A small servo motor drives its gear train through this pinion, at about 36,700 rpm unloaded and 5.9 mN m at stall. The motor's shaft is 0.8 mm across and stands 1.9 mm out of its nose. The wheel that it drives has 40 teeth of module 0.15 and a 25 degree pressure angle, cut with a profile shift of -0.3, and turns on an axis 3.75 mm away. Its face lies from 0.9 to 1.7 mm above the nose. The ratio is 4:1, and grease is applied at assembly. The shop needs 5,000 a year and can't cut teeth this fine itself.

A ratio of 4:1 against 40 teeth means ten. The teeth carry only 5.9 / 0.75 = 8 N, so brass is strong enough, and it comes as drawn pinion wire with the teeth already on it. The shop only has to saw, face, drill and ream.

Ten teeth at 25 degrees need a shift of about 0.11 to escape undercutting. The +0.3 used here does that, thickens the roots and matches the wheel's -0.3, so the centre distance stays standard. The tips are 1.875 mm across.

The length of 1.2 mm covers the wheel's 0.8 mm face with 0.2 to spare at each end.

The bore is 0.788 mm, 0.012 under the shaft. That stretches the brass by 1.5%, past yield, so the grip depends little on the exact size. Stall needs about 41 MPa of pressure on the shaft at a friction of 0.12, which the 0.21 mm wall under the teeth can give.

The model, in CadQuery:

```python
"""Motor pinion."""

import math
import cadquery as cq

MOTOR_SHAFT_D = 0.8
MODULE, PINION_TEETH = 0.15, 10
PRESSURE_ANGLE, SHIFT, PINION_ADDENDUM, DEDENDUM = 25, 0.3, 0.95, 1.25  # in modules; pinions are shifted out, wheels in
MOTOR_PINION_L = 1.2
PINION_PRESS = 0.012


def polar(radius, degrees):
    return radius * math.cos(math.radians(degrees)), radius * math.sin(math.radians(degrees))


def toothed(module, teeth, shift, outer_d):
    """Involute teeth, two arcs a flank, with rounded roots; one tooth points along +x."""
    alpha, pitch_r = math.radians(PRESSURE_ANGLE), module * teeth / 2
    base, root, tip = pitch_r * math.cos(alpha), pitch_r + module * (shift - DEDENDUM), outer_d / 2
    thickness = module * (math.pi / 2 + 2 * shift * math.tan(alpha))
    roll = lambda r: math.sqrt(max(0, (r / base) ** 2 - 1))
    half = lambda r: math.degrees(thickness / (2 * pitch_r) + math.tan(alpha) - alpha - roll(r) + math.atan(roll(r)))
    foot, step = max(base, root + 0.25 * module), 360 / teeth
    radii = [foot + share * (tip - foot) for share in (0, 0.12, 0.35, 0.65, 1)]
    plan = cq.Workplane("XY").moveTo(*polar(foot, -half(foot)))
    for at in (k * step for k in range(teeth)):
        rising, falling = [polar(r, at - half(r)) for r in radii], [polar(r, at + half(r)) for r in reversed(radii)]
        tooth = [*rising, polar(tip, at), *falling, polar(root, at + step / 2), polar(foot, at + step - half(foot))]
        for k in range(0, len(tooth) - 1, 2):
            plan = plan.threePointArc(tooth[k + 1], tooth[k + 2])
    return plan.close()


pinion_d = MODULE * (PINION_TEETH + 2 * PINION_ADDENDUM + 2 * SHIFT)
bore = cq.Workplane("XY").circle((MOTOR_SHAFT_D - PINION_PRESS) / 2).extrude(MOTOR_PINION_L)

result = toothed(MODULE, PINION_TEETH, SHIFT, pinion_d).extrude(MOTOR_PINION_L).cut(bore)
```
